Four motor leads, each 1.4 mm thick, leave through a notch in a metal end cap. This piece keeps them off the metal edges, and a pull on them must not reach the solder joints inside. Epoxy will be filled in around the leads once they are in place.

Heights count from the notch's sill, depths from the shaft's axis. The notch is 7.27 mm wide at the sill and widens by 3 degrees a side up to 7 mm, where the stator closes it. The wall runs from about 19.0 to 21.15 mm at the sill; its inner face leans outward by 4 degrees, to 19.5 mm at the stator. Inside, the winding's rim begins at 17.95 mm. The cap's floor is level with the sill and meets the wall in a 0.8 mm fillet. The leads lie in two pairs, at 1.8 and 3.1 mm, and spread 4.4 mm in all.

The winding nearby may reach 123 °C. Make 10,000 a year.

A pull on the leads has to end in the cap's wall. The grommet therefore has a flange on its inner end, 10 mm wide, that catches at least 1 mm of wall on each side of the notch. Only 1.05 mm lies between the winding's rim and the foot of the wall, so the flange is 0.9 mm thick. It starts 1 mm above the sill, clear of the cap's fillet. Its face is flat and the wall leans away from it, 0.08 mm off at the flange's lower edge and 0.49 mm at its top. A pull can therefore tip the grommet and move the leads by up to 0.23 mm before the wall holds it, so leave them 0.5 mm of slack inside when the epoxy goes in.

The body follows the notch with 0.1 mm of play a side and stops 0.2 mm short of the stator, so clamping the motor never squeezes it. It ends at 21.15 mm, level with the cap's widest edge.

One window of 4.6 × 4.3 mm takes all four leads and leaves room for the epoxy round them. Four separate holes would mean threading each lead and would leave thin webs.

It is moulded in PBT-GF30, which stands the heat beside the winding. Body and window have 0.55 degrees of draft along the leads, so a plain two-plate mould will do.

The model, in FreeCAD:

```python
"""Lead grommet. The leads pass along Z; the flange at z = 0 lies inside the cap's wall."""

import math
import FreeCAD as App
import Part
from FreeCAD import Vector

FRAME = 42.3
MOULD_DRAFT = 0.55
GROMMET_W, GROMMET_H = 8.0, 7.0
WINDOW_W, WINDOW_H, WINDOW_SILL = 4.6, 4.3, 1.0
NOTCH_DRAFT = 3.0
GROMMET_PLAY = 0.1
GROMMET_TOP = GROMMET_H - 2 * GROMMET_PLAY
GROMMET_FLANGE_W, GROMMET_FLANGE_T, GROMMET_IN_R = 10.0, 0.9, 18.1
GROMMET_L = FRAME / 2 - GROMMET_IN_R


def lean(height, degrees):
    return height * math.tan(math.radians(degrees))


def grommet_outline(play, height, z=0.0, inset=0.0):
    """The lead notch as seen from outside, open end at +Y."""
    foot = GROMMET_W / 2 - play - lean(GROMMET_H, NOTCH_DRAFT)
    foot -= inset / math.cos(math.radians(NOTCH_DRAFT))
    y0, y1 = inset, height - inset
    x0 = foot + lean(y0, NOTCH_DRAFT)
    x1 = foot + lean(y1, NOTCH_DRAFT)
    return Part.makePolygon([
        Vector(-x0, y0, z),
        Vector(x0, y0, z),
        Vector(x1, y1, z),
        Vector(-x1, y1, z),
        Vector(-x0, y0, z),
    ])


def window_outline(z, inset=0.0):
    x = WINDOW_W / 2 - inset
    y0 = WINDOW_SILL + inset
    y1 = WINDOW_SILL + WINDOW_H - inset
    r = 0.5 - inset
    k = r * (1 - math.sqrt(0.5))  # corner to arc midpoint, along each axis

    def line(a, b):
        return Part.LineSegment(Vector(*a, z), Vector(*b, z)).toShape()

    def arc(a, b, c):
        return Part.Arc(Vector(*a, z), Vector(*b, z), Vector(*c, z)).toShape()

    return Part.Wire([
        line((-x + r, y0), (x - r, y0)),
        arc((x - r, y0), (x - k, y0 + k), (x, y0 + r)),
        line((x, y0 + r), (x, y1 - r)),
        arc((x, y1 - r), (x - k, y1 - k), (x - r, y1)),
        line((x - r, y1), (-x + r, y1)),
        arc((-x + r, y1), (-x + k, y1 - k), (-x, y1 - r)),
        line((-x, y1 - r), (-x, y0 + r)),
        arc((-x, y0 + r), (-x + k, y0 + k), (-x + r, y0)),
    ])


def grommet_window():
    # widest at the outer end
    return Part.makeLoft(
        [window_outline(0.0, lean(GROMMET_L, MOULD_DRAFT)), window_outline(GROMMET_L)],
        True,
        True,
    )


body = Part.makeLoft(
    [
        grommet_outline(GROMMET_PLAY, GROMMET_TOP),
        grommet_outline(GROMMET_PLAY, GROMMET_TOP, GROMMET_L, lean(GROMMET_L, MOULD_DRAFT)),
    ],
    True,
    True,
)
flange = Part.makeBox(
    GROMMET_FLANGE_W,
    GROMMET_TOP - WINDOW_SILL,
    GROMMET_FLANGE_T,
    Vector(-GROMMET_FLANGE_W / 2, WINDOW_SILL, 0),
)
grommet = body.fuse(flange).removeSplitter()
grommet = grommet.cut(grommet_window())

result = grommet
Part.show(result)
```
